Origin: a drive wheel's axis, on the plate's inner face; x along travel, z outward.

- The part holds one wheel with its reducer and gear case, and joins them to a rocking frame.
- Outer side: reducer, pilot Ø50, six M8 threads on Ø84.
- Inner side: aluminium gear case, x −58 to 122, 112 mm high, open toward the plate and full of grease. Its M6 screws come at (−46, ±47) and (108, ±47), and Ø6 dowels at (31, ±47). The dowels set a gear centre distance of 75 mm.
- Inner side: ends of two frame plates at x ±135, each 20 mm thick and 80 mm high, with M10 threads at y ±25.
- The tyre's inner edge turns at z 17.
- Wheel load 3.4 kN at z 52; torque up to 150 Nm, where the tyre slips.
- Dust and swarf. 400 a year.

Everything on this wheel is placed by one plate, so the reducer's bore and the dowel holes are machined together. That fixes the gears' 75 mm centre distance without adjustment.

It is S355, 12 mm thick, laser-cut and then milled. The tyre's edge is 17 mm from the inner face, so 5 mm stays free.

- **298 × 112 mm:** long enough to cover the frame plates at both ends, and as high as the gear case, which it closes.
- **Reducer:** it centres in the 50 mm bore. Its M8 screws are countersunk in the inner face, because the large gear runs just behind them. The bore's 0.5 mm lead-in is at the outer face, where the reducer enters; with the lead-in at the inner face, its pilot would meet a sharp edge.
- **Gear case:** four M6 threads and two dowel holes of 5.98 mm, a press fit.
- **Frame:** four 11 mm holes take M10 screws from outside. Each pair stands 50 mm apart in height and resists the wheel's overhang.

The corners are rounded to 12 mm.

The part in FreeCAD (millimetres):

```python
"""Wheel plate."""

from math import cos, radians, sin
import FreeCAD as App
import Part
from FreeCAD import Vector

HEAVY_T = 12
DOWEL_D = 6
DOWEL_FIT = 0.02
WHEEL_PLATE_L = 298
WHEEL_PLATE_H = 112
REDUCER_PILOT = 50
ROCKER_X = 125
ROCKER_T = 20
LEAD_IN = 0.5


def grid(a, b):
    return [(x * a / 2, y * b / 2) for x in (-1, 1) for y in (-1, 1)]


def ring(d, count, start=0):
    return [(d / 2 * cos(radians(start + 360 * k / count)), d / 2 * sin(radians(start + 360 * k / count))) for k in range(count)]


CLEAR = {3: 3.4, 4: 4.5, 5: 5.5, 6: 6.6, 8: 9, 10: 11, 12: 13.5, 16: 17}
SINK = 2.24  # ISO 10642 head over thread
REDUCER_SCREWS = ring(84, 6)
CASE_SCREWS, CASE_DOWELS = ([(x, side * 47) for x in xs for side in (-1, 1)] for xs in ((-46, 108), (31,)))
ROCKER_SCREWS = grid(2 * ROCKER_X + ROCKER_T, 50)


def bore(d, mouth_d, mouth, floor):
    """A bore about Z with a 45 degree cone at its mouth."""
    way = 1 if floor > mouth else -1
    depth = (mouth_d - d) / 2
    axis = Vector(0, 0, way)
    cone = Part.makeCone(mouth_d / 2, d / 2, depth, Vector(0, 0, mouth), axis)
    shank = Part.makeCylinder(d / 2, abs(floor - mouth) - depth, Vector(0, 0, mouth + way * depth), axis)
    return cone.fuse(shank)


def seat(d, mouth, floor):
    """A fitting bore with its lead-in."""
    return bore(d, d + 2 * LEAD_IN, mouth, floor)


def countersunk(size, mouth, floor):
    return bore(CLEAR[size], SINK * size, mouth, floor)


def circles(d, points):
    return [Part.makeCylinder(d / 2, HEAVY_T, Vector(x, y, 0)) for x, y in points]


plate = Part.makeBox(WHEEL_PLATE_L, WHEEL_PLATE_H, HEAVY_T, Vector(-WHEEL_PLATE_L / 2, -WHEEL_PLATE_H / 2, 0))
corners = [e for e in plate.Edges if abs(e.BoundBox.ZLength - HEAVY_T) < 0.01]
plate = plate.makeFillet(12, corners)

holes = circles(CLEAR[10], ROCKER_SCREWS)
holes += circles(6, CASE_SCREWS)
holes += circles(DOWEL_D - DOWEL_FIT, CASE_DOWELS)
holes.append(seat(REDUCER_PILOT, HEAVY_T, 0))  # the reducer enters from outside
screw = countersunk(8, 0, HEAVY_T)
holes += [screw.translated(Vector(x, y, 0)) for x, y in REDUCER_SCREWS]

result = plate.cut(holes).removeSplitter()
Part.show(result)
```
